A plasma cleaner's vacuum chamber is a box of permanently joined plates. This is its side wall, needed left and right.

Sizes in mm; y runs back from the front flange's rear face.

- Floor and roof have inner faces 305 apart. The wall stands in rebates in both, 1.5 deep and 12.5 wide.
- The front flange takes the wall's end in a recess 1.5 deep, whose edge lies 11.8 outside the wall's inner face.
- The back plate's rim is at y 355.5.
- A foot of the chamber is joined along the lowest 8 of the outer face.
- Neighbours are 6061. Joints seal continuously on the inside; the outside must keep the corners from opening.
- Load: 0.101 MPa of air from outside over 305 x 354, or 10.9 kN, at every cycle.
- Inside there is oxygen plasma, and the wall stays under 60 °C.
- Two per machine, 300 a year.

One plate should serve both sides, so it is symmetrical about its middle height and is simply turned over. It is milled from 12.5 mm 6061, which welds to the other plates and needs no coating against the plasma.

As a simple strip 305 mm high it would see 0.75 x 0.101 x 305² / 12.5² = 45 MPa under full vacuum, against a yield of about 100 MPa beside a weld.

The height is 308 mm: 305 inside and 1.5 in each rebate. The length is 357 mm, with 1.5 of it in the flange. The first 2 mm are milled to 11.5 mm thick from the inner face, so variation in the plate's thickness cannot spoil the fit in the recess.

Air bends the wall inward and tries to open the corners outside. Bevels of 6 mm along the upper and lower outer edges give welds there some depth. A 5 mm bevel on the inner front edge holds the sealing weld at the flange.

The model, in build123d:

```python
"""Chamber side."""

from build123d import *

ADD, CUT = Mode.ADD, Mode.SUBTRACT
PLATE = 16
ROOM = 305
ROOM_DEEP = 370
WALL = 12.5
REBATE = 1.5
TENON_T = 11.5
TENON_LONG = 2
WELD_VEE = 5  # flange and walls are bevelled inside to a 90 degree groove so deep, which holds the sealing weld
WELD_BEVEL = 6  # at 45 degrees, for the outside welds that keep the corners from opening
SHELL = ROOM + 2 * WALL
WALL_LONG = ROOM_DEEP - PLATE
WALL_YS, TENON_YS = (-REBATE, WALL_LONG + REBATE), (-REBATE, TENON_LONG - REBATE)


def block(xs, ys, zs, mode=ADD):
    with Locations(tuple(sum(v) / 2 for v in (xs, ys, zs))):
        Box(*(abs(v[1] - v[0]) for v in (xs, ys, zs)), mode=mode)


def span(size, middle=0):
    return middle - size / 2, middle + size / 2


with BuildPart() as plate:
    block(span(WALL), WALL_YS, span(ROOM + 2 * REBATE))
    chamfer(plate.faces().sort_by(Axis.X)[-1].edges().filter_by(Axis.Y), WELD_BEVEL)
    chamfer(plate.faces().sort_by(Axis.X)[0].edges().sort_by(Axis.Y)[0], WELD_VEE)
    block((TENON_T - WALL / 2, WALL / 2), TENON_YS, span(SHELL), CUT)

result = plate.part
```
